One pin joins a robot's arm, its crank and its housing, and also drives an angle sensor. Along the pin, from the middle of the arm:

- the crank lies within ±8.5 mm and is locked to the pin by an M2.5 set screw at +6;
- the arm's two eyes, bore 6, lie from 8.8 to 14 on each side and rock on the pin by 6°;
- the housing's two plastic bushes, bore 6, lie from 14.3 to 19.3 on each side;
- the sensor's rotor lies from −19.5 to −24. Its bore has a flat 2.4 mm from the axis, and a washer and M3 screw at −24 keep it on.

The pin goes in from the plus side after everything else is in place, and must come out again for service. At the drive's peak it is bent by 3.7 N m between the crank's cheeks. Dry dust; 60 a year.

Since it is pushed through crank, arm and bushes from one side, the shank has one diameter all the way: 5.96 mm, ground, which turns freely in 6 mm bushes. An 8 mm head stops it at +19.4, just clear of the bush. At the other end an M3 thread, 6 mm deep, takes the sensor's screw, which also keeps the pin in.

Two flats are milled 2.4 mm from the axis, one under the set screw from +4 to +8, one for the rotor. Both lie on the same side, so the sensor has a fixed angle to the crank.

The first flat is the weak section. 3.7 N m on its 18 mm³ of section modulus is about 200 MPa, against some 240 for 303 stainless. That is acceptable for a peak, and 303 turns cleanly and does not rust.

The model, in CadQuery:

```python
"""Pivot pin."""

import cadquery as cq

SHOULDER_WALL_Y = 15.3
PIN_D, PIN_HEAD_D, PIN_END_Y, PIN_FLAT = 5.96, 8, -24, 2.4
BUSH_L = 4
SENSOR_ROTOR_L = 4.5
LEVER_SCREW_Y = 6

PIN_HEAD_Y, PIN_HEAD_T, PIN_TAP_L = SHOULDER_WALL_Y + BUSH_L + 0.1, 1.8, 6
PIN_FLATS = [(PIN_END_Y, PIN_END_Y + SENSOR_ROTOR_L), (LEVER_SCREW_Y - 2, LEVER_SCREW_Y + 2)]
PIVOT_PIN = [(0, PIN_END_Y), (PIN_D / 2 - 0.3, PIN_END_Y), (PIN_D / 2, PIN_END_Y + 0.3), (PIN_D / 2, PIN_HEAD_Y), (PIN_HEAD_D / 2, PIN_HEAD_Y),
             (PIN_HEAD_D / 2, PIN_HEAD_Y + PIN_HEAD_T - 0.6), (PIN_HEAD_D / 2 - 0.6, PIN_HEAD_Y + PIN_HEAD_T), (0, PIN_HEAD_Y + PIN_HEAD_T)]

pin = cq.Workplane("XZ").polyline(PIVOT_PIN).close().revolve(360, (0, 0, 0), (0, 1, 0))
for a, b in PIN_FLATS:
    pin = pin.cut(cq.Workplane("XY", origin=(PIN_FLAT, -3, a)).box(4 - PIN_FLAT, 6, b - a, centered=False))

end = cq.Workplane("XY", origin=(0, 0, PIN_END_Y))
pin = pin.cut(end.circle(3 / 2).extrude(PIN_TAP_L))
pin = pin.cut(end.circle(2.5 / 2).extrude(PIN_TAP_L + 1.5))

result = pin
```
